Please design the lid over a drone's avionics bay. It also carries the satellite receiver. We need 400 a year.

Datum: x aft from the nose, y from the centreline, z up, in mm.

- Opening: x 565 to 735, straight edges at y ±29 (x 565), ±27 (x 690) and ±24.6 (x 735).
- Seat: flat, from z 174 in front to z 154 behind.
- Fuselage skin to continue, as x / half width / widest z / crown z: 520/88/104/192, 620/85/102/178, 720/78/98/167, 820/68/94/157. Above the widest line each section is a superellipse of exponent 2.4.
- Magnets 6 x 2 lie flush in the seat at x 603 and 724, y 0, with opposite poles up.
- Receiver: 38 across, 12 high, 18 g, with a compass inside, centred at x 668. Its cover has a skirt 44 across that reaches 7.2 below its brim. The skirt stands on the lid, and the brim should end just above the skin.
- The receiver's plugged lead goes down into the bay.

The bay gives off heat. The lid comes off by hand, without tools.

Skin and seat lie only about 11 mm apart, so I make the lid a solid block of moulded foam. A hollow would save little weight and would weaken the edges. The mould parts at the flat underside.

A gap of 0.4 mm all round lets it drop in without binding. Two pockets 6.2 mm across and 2 mm deep take magnets opposite those in the seat, so no catch is needed. Each is glued in with the pole down that its mate attracts, so these two are opposite as well, which spares the compass. At 65 and 56 mm the closed pairs still put some 40 and 60 µT on it, as much as the earth's field, so the compass must be calibrated with the lid shut.

The cover's skirt sets the recess: 44.4 mm across, with its floor 4 mm above the seat. That puts the brim less than 1 mm above the skin on the centreline, and 2 to 3 mm above it at the sides, where the skin falls away. Nearly 5 mm of foam remains at each side. The receiver stands on the same floor.

A 12 mm hole through the floor passes the lead with its plug. A 6 mm hole at x 620, clear of the recess, lets warm air out of the bay.

The part in FreeCAD (millimetres):

```python
"""Spine hatch."""

import FreeCAD as App
import Part
from FreeCAD import Vector
from math import cos, pi, sin

PLAY = 0.2  # round whatever is glued into a moulding
SKIN = [(-7, 4, 72, 76, 80), (-5, 13, 61, 76, 91), (1, 23, 50, 77, 103), (15, 37, 36, 79, 123), (45, 54, 23, 84, 151), (100, 73, 12, 94, 190),
        (170, 85, 7, 103, 219), (250, 91, 6, 108, 232), (330, 92, 6, 108, 225), (420, 90, 6, 106, 208), (520, 88, 6, 104, 192), (620, 85, 6, 102, 178),
        (720, 78, 6, 98, 167), (820, 68, 11, 94, 157), (920, 56, 23, 91, 147), (1020, 45, 39, 88, 138), (1120, 34, 50, 86, 128), (1200, 28, 55, 85, 119),
        (1250, 26, 56, 84, 112)]
FULL_ABOVE, FULL_BELOW = 2.4, 2.9  # 2 would be an ellipse
TAIL_END = SKIN[-1][0]
DECK = [(372, 200), (565, 174), (735, 154), (975, 132)]  # (x, z) of the hatches' undersides; the last three are their seams
SPINE = [(322, 110), (383, 43), (450, 35), (565, 29), (690, 27), (975, 12)]  # (x, half width) of the hatches
HATCH_GAP = 0.4
HATCH_MAGNETS = (603, 724)  # x
HATCH_MAGNET = (6, 2)  # small, and alternate in polarity, to spare the compass
HATCH_VENT = 620
VENT_D = 6
PUCK_X = 668
PUCK_D = 54


def between(rows, x):
    """The row at x, on curves that pass through the given rows and never overshoot them."""
    rates = [[(v - u) / (b[0] - a[0]) for u, v in zip(a, b)] for a, b in zip(rows, rows[1:])]
    slopes = [rates[0], *([2 * p * q / (p + q) if p * q > 0 else 0 for p, q in zip(a, b)] for a, b in zip(rates, rates[1:])), rates[-1]]
    k = min(max(sum(row[0] <= x for row in rows) - 1, 0), len(rows) - 2)
    h = rows[k + 1][0] - rows[k][0]
    t = (x - rows[k][0]) / h
    return [(1 + 2 * t) * (1 - t) ** 2 * a + t * (1 - t) ** 2 * h * p + t * t * (3 - 2 * t) * b + t * t * (t - 1) * h * q
            for a, b, p, q in zip(rows[k], rows[k + 1], slopes[k], slopes[k + 1])]


def oval(x, half, belly, widest, crown):
    """A section of the fuselage."""
    points = []
    for k in range(24):
        c, s = -cos(k * pi / 12), sin(k * pi / 12)
        high, n = (crown - widest, FULL_ABOVE) if s > 0 else (widest - belly, FULL_BELOW)
        r = (abs(c) ** n + abs(s) ** n) ** (-1 / n)
        points.append(Vector(x, half * r * c, widest + high * r * s))
    curve = Part.BSplineCurve()
    curve.interpolate(Points=points, PeriodicFlag=True, Parameters=[float(k) for k in range(25)])
    return Part.Wire([curve.toShape()])


def hull():
    """The fuselage's outer body; its sections stand closer toward the nose."""
    nose = SKIN[0][0]
    sections = [oval(*between(SKIN, nose + (TAIL_END - nose) * (k / 27) ** 1.9)) for k in range(28)]
    return Part.makeLoft(sections, True, False, False, 8)


def block(x0, x1, y0, y1, z0, z1):
    return Part.makeBox(x1 - x0, y1 - y0, z1 - z0, Vector(x0, y0, z0))


def rod(d, start, end):
    way = end - start
    return Part.makeCylinder(d / 2, way.Length, start, way)


def at(place, x=0, y=0, z=0):
    """A point of that frame."""
    return place.multVec(Vector(x, y, z))


def on_deck(x):
    """The frame of the hatches' underside at x."""
    (x0, z0), (x1, z1) = next((a, b) for a, b in zip(DECK, DECK[1:]) if a[0] <= x < b[0])
    return App.Placement(Vector(x, 0, z0 + (z1 - z0) * (x - x0) / (x1 - x0)),
                         App.Rotation(Vector(0, 0, 1), Vector(z0 - z1, 0, x1 - x0)))


def polygon(points):
    return Part.Face(Part.makePolygon([*points, points[0]]))


def hatch_plan(gap=0.0):
    """The spine, seen from above."""
    edge = [(x, half - gap) for x, half in SPINE]
    return polygon([Vector(x, -y, 0) for x, y in edge] + [Vector(x, y, 0) for x, y in edge[::-1]])


def hatch_side():
    """All that lies above the deck, seen from the side."""
    outline = [(DECK[0][0], 260), *DECK, (DECK[-1][0], 260)]
    return polygon([Vector(x, -120, z) for x, z in outline])


def hatch_room(gap=0.0):
    return hatch_side().extrude(Vector(0, 240, 0)).common(hatch_plan(gap).extrude(Vector(0, 0, 250)))


def hatch_blank():
    start, end = DECK[1][0], DECK[2][0]
    room = hatch_room(HATCH_GAP).common(block(start + HATCH_GAP, end - HATCH_GAP, -120, 120, 0, 260))
    return hull().common(room)


def magnet_pockets():
    d, high = HATCH_MAGNET
    return [rod(d + PLAY, at(on_deck(x), z=-2), at(on_deck(x), z=high)) for x in HATCH_MAGNETS]


def puck_recess():
    seat = on_deck(PUCK_X)
    return Part.makeCylinder(PUCK_D / 2 - 5 + PLAY, 20, at(seat, z=4), seat.Rotation.multVec(Vector(0, 0, 1)))


def spine_hatch_cores():
    """Air hole, the antenna's lead, magnet pockets."""
    return [*(rod(d, at(on_deck(x), z=-2), at(on_deck(x), z=18)) for x, d in ((HATCH_VENT, VENT_D), (PUCK_X, 12))), *magnet_pockets()]


hatch = hatch_blank()
for core in [puck_recess(), *spine_hatch_cores()]:
    hatch = hatch.cut(core)

result = hatch
Part.show(result)
```
